A motorcycle's brake-light pull switch hangs in this bracket, and a light spring from the pedal pulls on it. The switch has a 14 mm threaded barrel, clamped between two nuts so that its height can be set. The bracket bolts against an upright face, 14.7 mm from the barrel's axis, by two M6 screws, 14.5 and 25.5 mm above the lower nut's seat. It must hold the barrel parallel to that face. The load is only the switch spring's pull, with engine vibration and road spray. Room is 25 mm wide and 40 mm high. The yearly quantity is 600.

With so light a load, a bent strip is enough. The bracket is an L in 1.2 mm DC01 steel, 19.5 mm wide and 32 mm high, cut flat, bent once and zinc plated against spray.

The short leg has a 14.5 mm hole for the barrel, and its end is rounded about that hole, leaving an even 2.5 mm of metal round it. The upright leg has two 6.6 mm holes for the M6 screws, on the given heights.

The inside bend radius equals the sheet's thickness. Holes close to a bend are pulled out of shape, so both legs keep them away: the barrel hole stops 5 mm short of the bend and the lower screw hole nearly 9 mm. The top corners are rounded to 2 mm, so they don't catch a hand or a cable.

The model, in OpenSCAD:

```openscad
/* Switch bracket. */

$fn = 96;

M6_CLEAR = 6.6;
BRACKET_T = 1.2;
BRACKET_W = 19.5;
BRACKET_REACH = 13.5;
BRACKET_H = 32;
BRACKET_BEND_R = 1.2;
BRACKET_CORNER_R = 2;
SWITCH_HOLE_D = 14.5;
BRACKET_HOLES = [14.5, 25.5];

back = BRACKET_REACH + BRACKET_T;
outer_r = BRACKET_BEND_R + BRACKET_T;
eps = 0.01;

function arc(c, r, from, to) =
    let (n = $fn / 4)
    [for (i = [0:n]) let (a = from + (to - from) * i / n) c + r * [cos(a), sin(a)]];

// Side view of the bent strip, running past the top for trimming
module bend_profile() {
    bend = [back - outer_r, outer_r];
    polygon(concat(
        [[0, 0]],
        arc(bend, outer_r, -90, 0),
        [[back, BRACKET_H + eps], [BRACKET_REACH, BRACKET_H + eps]],
        arc(bend, BRACKET_BEND_R, 0, -90),
        [[0, BRACKET_T]]
    ));
}

// Front view, with rounded top corners
module front_outline() {
    hull() {
        translate([-BRACKET_W / 2, -eps])
            square([BRACKET_W, BRACKET_T]);
        for (side = [-1, 1])
            translate([side * (BRACKET_W / 2 - BRACKET_CORNER_R), BRACKET_H - BRACKET_CORNER_R])
                circle(r = BRACKET_CORNER_R);
    }
}

module strip() {
    intersection() {
        rotate([90, 0, 0])
            linear_extrude(height = BRACKET_W + 2 * eps, center = true)
                bend_profile();
        translate([-eps, 0, 0])
            rotate([90, 0, 90])
                linear_extrude(height = back + 2 * eps)
                    front_outline();
    }
}

module bracket() {
    difference() {
        union() {
            strip();
            cylinder(d = BRACKET_W, h = BRACKET_T);
        }
        translate([0, 0, -eps])
            cylinder(d = SWITCH_HOLE_D, h = BRACKET_T + 2 * eps);
        for (z = BRACKET_HOLES)
            translate([0, 0, z])
                rotate([90, 0, 90])
                    cylinder(d = M6_CLEAR, h = back + BRACKET_T);
    }
}

bracket();
```
